- Stops the outer half of a rotary air union from turning with the robot's tool.
- Centre: the tool's turning axis. All positions are radius and angle.
- Fixed side: the flat flange of a gearbox case, Ø189, with M8 case screws at radius 86.5, at 45° and 67.5°. A Ø156 collar rises from that flange.
- Union side: a Ø22 post, tapped M8, at radius 122 and 56.25°.
- A Ø200 disc turns 36 mm in front of the flange.
- Allow 100 N of seal drag and hose pull, up to 100 mm along the post.
- Wood dust, constant small reversals.
- One per robot, 1,500 a year.

Two case screws are already in the right place, so the arm shares them and needs no holes of its own in the gearbox. It is a flat piece of 5 mm S235, laser cut, tumbled and zinc plated.

The foot spreads 40° round the collar and clears it by about 0.4 mm at the closest place. From there the sides taper to a narrow end round the post, with three Ø9 holes in all.

Drag on the post twists the plate with 100 N × 0.1 m = 10 Nm. Beside the post's foot the arm is about 44 mm wide, which gives 3 × 10,000 / (44 × 5²) = 27 MPa in shear.

With 8 mm screw heads on top, 23 mm remain to the turning disc.

CAD program (FreeCAD, mm):

```python
"""Torque arm."""

import math

import FreeCAD as App
import Part
from FreeCAD import Vector


def polar(r, angle):
    return r * math.cos(math.radians(angle)), r * math.sin(math.radians(angle))


def circle_of(pcd, count):
    return [polar(pcd / 2, 360 * k / count) for k in range(count)]


CLEAR = {3: 3.4, 4: 4.5, 5: 5.5, 6: 6.6, 8: 9, 10: 11, 12: 13.5, 16: 17.5, 20: 22}
REDUCER_6_PCD, REDUCER_6_COUNT = 173, 16
POST_AT = polar(122, 56.25)
TORQUE_SCREWS = circle_of(REDUCER_6_PCD, REDUCER_6_COUNT)[2:4]
BRACKET = 5


def outline(corners):
    """A face through corners (a, b, radius)."""
    points = [Vector(a, b, 0) for a, b, radius in corners]
    arcs = []
    for k, (a, b, radius) in enumerate(corners):
        corner = points[k]
        back = (points[k - 1] - corner).normalize()
        ahead = (points[(k + 1) % len(points)] - corner).normalize()
        half = back.getAngle(ahead) / 2
        reach = radius / math.tan(half)
        inward = (back + ahead).normalize()
        middle = corner + inward * (radius / math.sin(half) - radius)
        arcs.append((corner + back * reach, middle, corner + ahead * reach))

    edges = []
    for k, (start, middle, end) in enumerate(arcs):
        edges.append(Part.Arc(start, middle, end).toShape())
        edges.append(Part.LineSegment(end, arcs[(k + 1) % len(arcs)][0]).toShape())
    return Part.Face(Part.Wire(edges))


def plate(corners, thick, holes):
    """A flat piece: an outline and holes (diameter, places)."""
    part = outline(corners).extrude(Vector(0, 0, thick))
    for d, at in holes:
        for x, y in at:
            part = part.cut(Part.makeCylinder(d / 2, thick + 2, Vector(x, y, -1)))
    return part


corners = [(*polar(r, 56.25 + angle), radius) for r, angle, radius in ((79, -20, 3), (98, -18, 6), (134, -5, 8), (134, 5, 8), (98, 18, 6), (79, 20, 3), (79, 7, 30), (79, -7, 30))]

result = plate(corners, BRACKET, [(CLEAR[8], [*TORQUE_SCREWS, POST_AT])])
Part.show(result)
```
